- Holds two flat decks of a walking robot apart. The faces that it touches are 47.6 mm from each other.
- Both decks are plastic, 3.18 mm thick, with a 2.9 mm hole at each place. An M2.5 x 10 cap screw comes through from outside at either end.
- The nearest deck edge is 4.1 mm from the hole's centre.
- Leg pivots run between the decks, so the eight pieces of a robot must be equally long and square at the ends.
- Load: a share of 22 N, with small side loads from walking.
- Owners fit it with hand tools, indoors.
- 2,400 a year.

The spacing is what matters here; the load is trivial. I take 6 mm hexagon bar in 6061-T6, because the flats let an owner hold it with a spanner, and its corners stay inside the 4.1 mm to the deck's edge. It is sawn, then faced to 47.6 mm, which sets length and squareness together.

An M2.5 x 10 screw loses 3.18 mm in the deck and has 6.8 mm left for the thread. So each end is tapped 8.5 mm deep in a hole drilled to 11 mm, and the screw clamps before it reaches the end of the thread. The wall beside the thread is 1.75 mm at the flats. A 0.3 mm countersink starts the screw and keeps a burr from lifting the deck. Both ends are alike, so it can't go in upside down.

CAD program (build123d, mm):

```python
"""Standoff."""

from build123d import *

PLATE_GAP = 47.6
CAP_D = 2.5
CAP_CORE = 2.05
STANDOFF_AF = 6
STANDOFF_THREAD, STANDOFF_DRILL, EDGE_BREAK = 8.5, 11, 0.3
UP = (Align.CENTER, Align.CENTER, Align.MIN)
length = PLATE_GAP
thread = STANDOFF_THREAD
drilled = STANDOFF_DRILL

with BuildPart() as pillar:
    with BuildSketch():
        RegularPolygon(STANDOFF_AF / 2, 6, major_radius=False)
    extrude(amount=length)
    with Locations(Plane.XY, Plane((0, 0, length), z_dir=(0, 0, -1))):
        Cone(CAP_D / 2 + EDGE_BREAK, CAP_D / 2, EDGE_BREAK, align=UP, mode=Mode.SUBTRACT)
        Cylinder(CAP_D / 2, thread, align=UP, mode=Mode.SUBTRACT)
        Cylinder(CAP_CORE / 2, drilled, align=UP, mode=Mode.SUBTRACT)

result = pillar.part
```
